Pliers are carried shut in a pocket. A thumb-operated part on the lower handle has to block the other lever, and swing clear for work. Datum: its pin's axis on the handle's face; x towards the handle end, y up, mm.
- Pin: 5 mm across, 3.56 mm from the handle's face to its head. Two disc springs, 7.4 mm outside and 0.33 mm high each as fitted, press down under the head.
- The other lever is 2.9 mm thick and lies on the same face. Its step is flat from (−13, 2.7) to (−13.6, −2.4), between the lever's round boss above and a corner of 2.5 mm radius below, and pushes towards the pin with up to 770 N.
- A slot through the handle, 2.5 mm wide, has its centreline at radius 5.1 from 65 to 99°. It is there to limit a swing of 38°.
- The handle's lower edge is at y = −4; the thumb works below it.
- Damp; 100,000 a year.

The outline is intricate but flat, and a peg has to stand on one face. Pressing and sintering stainless steel gives both without machining; tumbling takes off the burrs.

Thickness is 3.56 − 2 × 0.33 = 2.9 mm, which also matches the step. The nose face follows the step's slant and bears over about 4 mm, so 770 N presses on some 12 mm², or 64 MPa. The thrust passes a few millimetres below the pin, so friction at the nose and under the disc springs has to keep the latch in place.

A 5.1 mm bore turns on the pin. The peg, 2.1 mm across and 1.5 mm high, stands at radius 5.1 under a lobe, and meets the slot's ends after 38°.

The tab reaches to about y = −10.3, some 6 mm past the handle's edge. Four half-round grooves across its end give the thumb hold. They run along the pressing direction, so the die forms them.

The part in CadQuery (millimetres):

```python
"""Latch."""

import cadquery as cq

LATCH_T = 2.9
LATCH = [(-13, 1.7, 0.3), (-5.6, 2.1, 6), (-1.4, 7.3, 2.5), (4.4, 7.1, 3.6), (5.3, -1, 20), (4.8, -5.8, 2), (-6.4, -4.9, 1),
         (-6.3, -9.3, 0.6), (-10, -10.7, 7), (-13.8, -9.6, 0.6), (-13.6, -3.5, 0)]
RIB_AT, RIB_R, RIB_ARC, RIBS, RIB_D = (-10.2, -2.3), 8.1, (253, 35), 4, 1
RIVET_D = 5
RIVET_PLAY = 0.1
PEG_R, PEG_ANGLE, PEG_D, PEG_H = 5.1, 63, 2.1, 1.5  # under the lobe; its slot ends the swing short of the other lever's path


def outline(corners, height):
    body = cq.Workplane("XY").polyline([c[:2] for c in corners]).close().extrude(height)
    for x, y, radius in corners:
        if radius:
            corner = cq.selectors.NearestToPointSelector((x, y, height / 2))
            body = body.edges("|Z").edges(corner).fillet(radius)
    return body


ribs = (
    cq.Workplane("XY", origin=(*RIB_AT, 0))
    .polarArray(RIB_R, *RIB_ARC, RIBS)
    .circle(RIB_D / 2)
    .extrude(LATCH_T)
)
rivet_hole = cq.Workplane("XY").circle((RIVET_D + RIVET_PLAY) / 2).extrude(LATCH_T)
peg = cq.Workplane("XY").polarArray(PEG_R, PEG_ANGLE, 360, 1).circle(PEG_D / 2).extrude(-PEG_H)

result = outline(LATCH, LATCH_T).cut(ribs).cut(rivet_hole).union(peg)
```
